Instruments ride on the lower deck of an underwater crawler, and one of them, 160 x 80 x 30 mm, must be covered against knocks and thruster wash. Two end plates already stand on the deck; the cover goes over them.

- End plates: 10 mm thick, outer faces 200 mm apart, 100 mm wide. Their tops are half circles of radius 50, centred 5 mm above the deck.
- Each plate has an M3 thread on either side, in the middle of its thickness, pointing to the half circle's centre at 10 degrees above horizontal.
- A bracket of the pressure housing passes 60 mm above the deck.
- The cover must come off with a hand tool.
- Fresh and salt water, 40 pieces a year.

Only knocks and water load this cover, so thin sheet is enough: 1.5 mm of 5052, which rolls easily and stands up to sea water. It is cut flat by laser with its four holes, then rolled to a half circle of 50 mm inside radius with 5 mm straight legs down to the deck. No tool is made for it.

The shape follows the end plates, which hold it round along both edges. At 200 mm long it ends flush with their outer faces. Its top stands 5 + 51.5 = 56.5 mm above the deck, 3.5 under the bracket, so it slides off lengthwise once its screws are out. The logger fits: at 80 mm width the inside is still 5 + √(50² - 40²) = 35 mm high.

Four 3.4 mm holes take M3 screws low on the flanks, where a key reaches them from the side.

The model, in CadQuery:

```python
"""Hood; y points up from the deck, and z runs lengthwise from one end."""

import math

import cadquery as cq

CLEAR = {2: 2.4, 3: 3.4, 4: 4.5, 5: 5.5, 6: 6.6, 8: 9}
HOOD_LENGTH = 200
HOOD_T = 1.5
HOOD_SCREW_ANGLES = (10, 170)
CRADLE_T, CRADLE_R, CRADLE_RISE = 10, 50, 5


def hood_screws(radius, angle, diameter, depth):
    """Screw holes at both ends of the hood, running inward from the radius."""
    a = math.radians(angle)
    plane = cq.Plane(origin=(0, CRADLE_RISE, 0), xDir=(0, 0, 1), normal=(math.cos(a), math.sin(a), 0))
    return (
        cq.Workplane(plane)
        .workplane(offset=radius)
        .pushPoints([(z, 0) for z in (CRADLE_T / 2, HOOD_LENGTH - CRADLE_T / 2)])
        .circle(diameter / 2)
        .extrude(-depth)
    )


def round_top(radius):
    return (
        cq.Workplane("XY")
        .moveTo(-radius, 0)
        .lineTo(radius, 0)
        .lineTo(radius, CRADLE_RISE)
        .threePointArc((0, CRADLE_RISE + radius), (-radius, CRADLE_RISE))
        .close()
    )


hood = round_top(CRADLE_R + HOOD_T).extrude(HOOD_LENGTH).cut(round_top(CRADLE_R).extrude(HOOD_LENGTH))
for angle in HOOD_SCREW_ANGLES:
    hood = hood.cut(hood_screws(CRADLE_R + HOOD_T, angle, CLEAR[3], 2 * HOOD_T))

result = hood
```
